- Carries drive from the driven wheel to the other wheel on one side of a pool robot, and bears the robot when it rests on a crest. Datum: inner face of the wheel rims, and the wheel axes.
- Wheels: 109 mm across, fixed 385 mm apart with no tensioner. Rims lie at 0 to 20 mm. Each has 17 half-round seats 8.4 mm wide, open at the rim's outer end and 18 mm long.
- A 109 mm disc stands beyond each rim, at 37 to 44 mm. In the gap between, a drive belt runs on the driven wheel, its back 95.5 mm across.
- A fixed slide lies 49.9 mm below the axes at mid-length.
- Pool floor 76 mm below the axes, hull floor 57 mm below. The track should pass between them.
- A chassis leg stands at 48 mm.
- 4.1 N m to the other wheel, 8.1 N m when it alone grips; chlorinated water.
- Yearly need: 240.

With fixed axles the track has to tension itself, so it is an endless band of elastic TPU, moulded undersize. Its free length is 1,115 mm and the path round the wheels is 1,124 mm, a stretch of 0.8%. Injection moulding forms the band and everything on it in one piece, which cut and joined strip would not.

The band is 40 mm wide and 4 mm thick. Inside, 54 round cleats 6.8 mm wide drop into the rim's seats. About eight are engaged, so 8.1 N m at 54.5 mm, or 149 N, is some 19 N on each.

A guide rib 15 mm wide runs in the 17 mm gap between rim and disc and keeps the track on. It is 3.8 mm high, which on the stretched track leaves 3 mm over the drive belt and 0.8 mm to the slide.

Outside, 3 mm ribs bring the track to 61.5 mm below the axes: 14.5 mm clear of a flat floor, but 4.5 mm lower than the hull.

The model, in CadQuery:

```python
"""Track. z = 0 is its inner edge, 3 mm outward from the inner face of the wheel rims."""

import math
import cadquery as cq

ROLL_Y = 192.5
CORE_X = 12
BRUSH_W = 23
BRUSHES = 8
RING_W = 74
CORE_L = (BRUSHES + 1) * BRUSH_W + RING_W
WHEEL_X = CORE_X + CORE_L
RIM_D = 109
RIM_W = 20
TRACK_X, TRACK_W, TRACK_T, RIB_H, RIB_W = 296, 40, 4, 3, 3.5
TRACK_STRETCH = 0.5  # the track is this much smaller in radius than its wheels
TRACK_SHORT = 3  # and this much shorter between its centres: it is drawn free, and stretched on
TRACK_RIBS, CLEATS = 54, 17
CLEAT_D = 7
BELT_W = 15
BELT_X = WHEEL_X + RIM_W + 1

TRACK_Y = ROLL_Y - TRACK_SHORT / 2
TRACK_CORD_R = CLEATS * TRACK_Y / (TRACK_RIBS - CLEATS) * 2 / math.pi
TRACK_PITCH = 4 * TRACK_Y / (TRACK_RIBS - CLEATS)
GUIDE_RIB_Z = BELT_X - TRACK_X


def band(outer, inner, z, width):
    """A band round both wheels, between two distances outward from the cord."""
    r_out, r_in = TRACK_CORD_R + outer, TRACK_CORD_R + inner
    hollow = cq.Workplane("XY", origin=(0, 0, z)).slot2D(2 * (TRACK_Y + r_in), 2 * r_in).extrude(width)
    return cq.Workplane("XY", origin=(0, 0, z)).slot2D(2 * (TRACK_Y + r_out), 2 * r_out).extrude(width).cut(hollow)


def stations():
    """Even places round the cord, from its +x point on, each with its x pointing outward."""
    half = []
    for k in range(-4, 5):  # round one wheel
        angle = 360 * k / CLEATS
        x = TRACK_Y + TRACK_CORD_R * math.cos(math.radians(angle))
        y = TRACK_CORD_R * math.sin(math.radians(angle))
        half.append(cq.Location((x, y, 0), (0, 0, 1), angle))
    for k in range(18):  # along one straight
        half.append(cq.Location(((8.5 - k) * TRACK_PITCH, TRACK_CORD_R, 0), (0, 0, 1), 90))
    turn = cq.Location((0, 0, 0), (0, 0, 1), 180)
    return half + [turn * place for place in half]


def at_stations(body):
    """Copies of a body at all the stations."""
    return cq.Workplane(obj=cq.Compound.makeCompound([body.val().moved(place) for place in stations()]))


inside = RIM_D / 2 - TRACK_STRETCH - TRACK_CORD_R
back = inside + TRACK_T
rib = (
    cq.Workplane("XY")
    .polyline([
        (back - 1, -RIB_W / 2 - 0.3),
        (back + RIB_H, -RIB_W / 2 + 0.5),
        (back + RIB_H, RIB_W / 2 - 0.5),
        (back - 1, RIB_W / 2 + 0.3),
    ])
    .close()
    .extrude(TRACK_W)
)
cleat = cq.Workplane("XY").moveTo(inside - 0.1, 0).circle(CLEAT_D / 2 - 0.1).extrude(GUIDE_RIB_Z)

track = (
    band(back, inside, 0, TRACK_W)
    .union(at_stations(rib))
    # the rib that runs between wheel and disc
    .union(band(inside + 1, inside - CLEAT_D / 2 - 0.3, GUIDE_RIB_Z, BELT_W))
    # cleats
    .union(at_stations(cleat))
)

result = track
```
